One finger must free a server cover from its left rack ear; this plate does the latching. In mm from the middle of the cover's front: x toward the ear, y up, z toward the server.

- Ear: inner face x 223, front edge z 12; slots 25 tall at y 0, ±61, z 15.5 to 25. Holds 100 N outward, yet pushes shut.
- Frame: bed z 16; end wall x 218.8 to 220.8, with lips at z 19.3, 8 to 12 either side of each slot's middle; key 4 wide at y 0; pins 6.1 across at (167, ±72).
- Lock cam at (147, 0), z 16.5 to 18.5: reaches x 159 locked, 152.6 open.
- Springs, 5 inside, between x 134.8 and 159.4, at y ±50, z 16.1.
- Paddle screws, 2.9, at (176, ±22).
- Latch cover at z 19.45, with a slot 2.7 wide at y 0, x 156 to 169.
- Finger space x 190 to 211, |y| under 75.
- 20,000 a year.

Acetal slides dry on the frame and moulds in one piece: a 3 mm plate with ribs where the hooks need depth.

The hooks reach x = 228, 5 mm into the ear. With its edge at x = 159.4 the plate has 0.4 mm of play when locked and 6.8 mm of stroke when open, enough to draw the hooks clear. Each hook is square in front and ramped at 38 degrees behind, on two 2.4 mm ribs, so a push on the cover drives it back. The tips narrow from 23 to 17 mm to find their slots.

The plate is 191 mm tall, so only its centre line guides it: a 4.3 mm fork on the frame's key and a 2.4 mm runner in the latch cover's slot. The slots round the pins have 0.7 mm a side. Their inner ends are the rest stop, and their length lets the plate go in 10 mm inward, where the hooks pass the lips.

Spigots of 4 mm keep the springs on the plate.

The model, in CadQuery:

```python
"""Slider."""

from math import radians, tan
import cadquery as cq

DRAFT = 1
WINDOW_OUT = 211.5
DEPTH = 25
OVERHANG = 0.5  # the plate's opening ends this far short of WINDOW_OUT
BED = 16  # the frame's bed, on which the slider lies
BOSS_D = 6.4
GUIDE_X = 167
GUIDE_Y = 72
LOCK_X = 147
CAM_REACH = 12
CAM_PLAY = 0.4
PLAY, SIDE_PLAY, KEY_PLAY = 0.35, 0.7, 0.15  # a side
SLIDER_Z, SLIDER_T = BED + 0.1, 3
SLIDER_BACK = SLIDER_Z + SLIDER_T
SLIDER_IN, SLIDER_OUT, SLIDER_H = LOCK_X + CAM_REACH + CAM_PLAY, 218.1, 191
RING_IN, RING_H, RING_R = 188, 158, 4
FITTING_SHIFT = 10  # the hooks clear the lips of the frame when the slider is this far in
HOOK_YS, HOOK_W, HOOK_TIP = (61, 0, -61), 23, 228
HOOK_LEAD = (5.5, 3)  # tapered in plan, the hooks find their slots and lift a sagging server cover
RAMP, RAMP_LAND = 38, 1  # degrees off the closing direction; the ramp ends at x 222.1, short of the ear
NOSE_W, NOSE_RIB, NOSE_IN, NOSE_TOP = 14.6, 2.4, 215.4, DEPTH - 0.4  # two ribs on each hook carry the ramp
GUIDE_KEY, RUNNER_X, RUNNER_L, RUNNER_W, RUNNER_H = 4, 166, 2, 2.4, 2
PADDLE_SCREWS = [(176, 22), (176, -22)]
SPRING_YS, SPRING_Z, PAD, SPIGOT_D, SPIGOT_L = (50, -50), SLIDER_Z, (2.5, 6, 3), 4, 13.5
SCREW_HOLE = 3.4
SLOPE = tan(radians(DRAFT))


def prism(xs, ys, zs, taper=DRAFT):
    """A drafted block between the given x, y and z."""
    return (
        cq.Workplane("XY", origin=(sum(xs) / 2, sum(ys) / 2, zs[0]))
        .rect(abs(xs[1] - xs[0]), abs(ys[1] - ys[0]))
        .extrude(zs[1] - zs[0], taper=taper)
    )


def rounded(x, y, length, width, radius):
    """A block as thick as the slider, centred on x and y, with rounded corners."""
    return (
        cq.Workplane("XY", origin=(x, y, SLIDER_Z))
        .rect(length, width)
        .extrude(SLIDER_T)
        .edges("|Z")
        .fillet(radius)
    )


def about(middle, width):
    return middle - width / 2, middle + width / 2


def wedge(section, width):
    """A section in x and z, extruded along y."""
    return cq.Workplane("XZ").polyline(section).close().extrude(width / 2, both=True)


boss, (run, fall), rise = BOSS_D - SLIDER_Z * SLOPE, HOOK_LEAD, DEPTH - SLIDER_Z - RAMP_LAND
hook = [(SLIDER_OUT - 1, -HOOK_W / 2), (HOOK_TIP - run, -HOOK_W / 2), (HOOK_TIP, fall - HOOK_W / 2)]
ramp = [(HOOK_TIP, SLIDER_Z + RAMP_LAND), (HOOK_TIP, DEPTH), (HOOK_TIP - rise * tan(radians(RAMP)), DEPTH)]

slider = rounded((SLIDER_IN + SLIDER_OUT) / 2, 0, SLIDER_OUT - SLIDER_IN, SLIDER_H, 2)
for y in HOOK_YS:
    slider = slider.union(
        cq.Workplane("XY", origin=(0, y, SLIDER_Z))
        .polyline(hook + [(px, -py) for px, py in hook[::-1]])
        .close()
        .extrude(SLIDER_T)
    )
slider = slider.cut(rounded(HOOK_TIP, 0, 2 * (HOOK_TIP - SLIDER_OUT), GUIDE_KEY + 2 * KEY_PLAY, 0.5))
slider = slider.cut(
    rounded((RING_IN + WINDOW_OUT - OVERHANG) / 2, 0, WINDOW_OUT - OVERHANG - RING_IN, RING_H, RING_R)
)
for y in (GUIDE_Y, -GUIDE_Y):  # their inner ends are the rest stop
    slider = slider.cut(
        rounded(
            GUIDE_X + (FITTING_SHIFT + PLAY) / 2,
            y,
            FITTING_SHIFT + PLAY + boss,
            boss + 2 * SIDE_PLAY,
            boss / 2 - 0.5,
        )
    )
slider = slider.cut(
    cq.Workplane("XY", origin=(0, 0, SLIDER_Z))
    .pushPoints(PADDLE_SCREWS)
    .circle(SCREW_HOLE / 2)
    .extrude(SLIDER_T)
)

slider = slider.union(
    prism((NOSE_IN, NOSE_IN + NOSE_RIB), about(0, SLIDER_H - 2 * RING_R), (SLIDER_BACK, NOSE_TOP))
)  # spine of the hooks' bar
for y in HOOK_YS:
    for middle in about(y, NOSE_W - NOSE_RIB):
        slider = slider.union(prism((NOSE_IN, HOOK_TIP), about(middle, NOSE_RIB), (SLIDER_BACK, NOSE_TOP)))
slider = slider.cut(wedge(ramp, SLIDER_H))

runner = (
    cq.Workplane("XY", origin=(RUNNER_X, 0, SLIDER_BACK))
    .slot2D(RUNNER_L + RUNNER_W, RUNNER_W)
    .extrude(RUNNER_H, taper=DRAFT)
)
# pads for the springs
pads = (
    cq.Workplane("XY", origin=(0, 0, SLIDER_Z))
    .pushPoints([(SLIDER_IN + PAD[0] / 2, y) for y in SPRING_YS])
    .rect(*PAD[:2])
    .extrude(-PAD[2], taper=DRAFT)
)
# spigots, which keep the springs on the slider
spigots = (
    cq.Workplane("YZ", origin=(SLIDER_IN + PAD[0] / 2, 0, 0))
    .pushPoints([(y, SPRING_Z) for y in SPRING_YS])
    .circle(SPIGOT_D / 2)
    .extrude(-SPIGOT_L - PAD[0] / 2)
)
slider = slider.union(runner).union(pads).union(spigots)
slider = slider.faces("<X").edges().chamfer(0.8)

result = slider
```
